One of the two fingers with which a robot's gripper holds a turned cup. Datum: the cup's axis (z); x points to the finger's jaw, y away from the gripper.

- Cup: 72 mm across, from z 16 to z 68. The last 20 mm must stay free for a chuck.
- Jaw: flat face at x 44 when gripping, ending at y −30; two M4 screws come through it at y −39, z 6 and 17. It can close 10 mm further when empty.
- A pusher ring, 74 mm across, moves behind the cup between z 6 and 16.
- The pusher's housing reaches x 16.5, between y −50 and −37.
- Grip 54 N at most.
- Wet with coolant; 600 a year of this hand.

The jaw's screws lie beside the pusher ring and the cup has to be gripped ahead of it, so the finger is cranked along z. I mill it from 6061 flat bar and anodise it against coolant.

The foot fills z 0 to 22 and takes the two M4 threads, 8.5 deep. It begins at x 28: with the jaw fully closed that becomes 18, still 1.5 mm clear of the pusher's housing.

The gripping band follows from z 22 to 44. It starts 6 mm ahead of the ring and leaves 24 mm of cup free. It is 10 mm thick and bored to the cup's 36 mm radius over about 90°, which centres the cup and spreads the grip on its thin wall.

Foot and band join over 16 × 12 mm. The grip twists that neck with 54 × 39 = 2,100 N mm, about 4 MPa. The screws together hold roughly 54 × 33/6 = 300 N.

The part in FreeCAD (millimetres):

```python
"""Finger."""

import math
import FreeCAD as App
import Part
from FreeCAD import Vector

DRILL_POINT = 0.3  # length of a 118 degree point, in diameters


def polar(r, angle):
    return Vector(r * math.cos(math.radians(angle)), r * math.sin(math.radians(angle)), 0)


JAW_GRIP = 44
JAW_SCREWS = (8, 19)
WORK_D = 72
FINGER_W, FINGER_BAND, FINGER_FOOT, FOOT_END, FINGER_SCREW_V = 22, 10, (28, -45), -33, -39
FINGER_START, FINGER_CRANK = 2, 22  # the foot begins so far from the gripper's middle, and runs so far before the band
TAP_D, TAP_DEPTH = 4, 8.5
PILOT_D, PILOT_DEPTH = 3.3, 10.5


def finger_outline():
    """About the centre of the gripped cup; x runs out to the jaw, y away from the gripper."""
    r, (foot_x, foot_y) = WORK_D / 2, FINGER_FOOT
    heel = Vector(foot_x, -math.sqrt(r**2 - foot_x**2), 0)
    band = r + FINGER_BAND
    foot = Part.makePolygon([
        heel,
        Vector(foot_x, foot_y, 0),
        Vector(JAW_GRIP, foot_y, 0),
        Vector(JAW_GRIP, -26, 0),
        polar(band, -5),
    ])
    outside = Part.Arc(polar(band, -5), polar(band, 19.5), polar(band, 44)).toShape()
    tip = Part.LineSegment(polar(band, 44), polar(r, 54)).toShape()
    inside = Part.Arc(polar(r, 54), polar(r, 0), heel).toShape()
    return Part.Face(Part.Wire(foot.Edges + [outside, tip, inside]))


foot_x, foot_y = FINGER_FOOT

foot = Part.makeBox(JAW_GRIP - foot_x, FOOT_END - foot_y, FINGER_CRANK, Vector(foot_x, foot_y, 0))
foot = foot.makeFillet(1.5, [e for e in foot.Edges if e.BoundBox.ZLength > 1])

band = finger_outline().extrude(Vector(0, 0, FINGER_W))
band.translate(Vector(0, 0, FINGER_CRANK))
corners = []
for e in band.Edges:
    c = e.CenterOfMass
    if e.BoundBox.ZLength > 1 and (c.y > 20 or c.x < foot_x + 1 or c.y < foot_y + 1):
        corners.append(e)
band = band.makeFillet(1.5, corners)

finger = foot.fuse(band).removeSplitter()

inward = Vector(-1, 0, 0)
for y in JAW_SCREWS:
    mouth = Vector(JAW_GRIP, FINGER_SCREW_V, y - FINGER_START)
    finger = finger.cut(Part.makeCylinder(TAP_D / 2, TAP_DEPTH, mouth, inward))
    pilot = Part.makeCylinder(PILOT_D / 2, PILOT_DEPTH, mouth, inward)
    point = Part.makeCone(PILOT_D / 2, 0, DRILL_POINT * PILOT_D, mouth + inward * PILOT_DEPTH, inward)
    finger = finger.cut(pilot.fuse(point))

result = finger
Part.show(result)
```
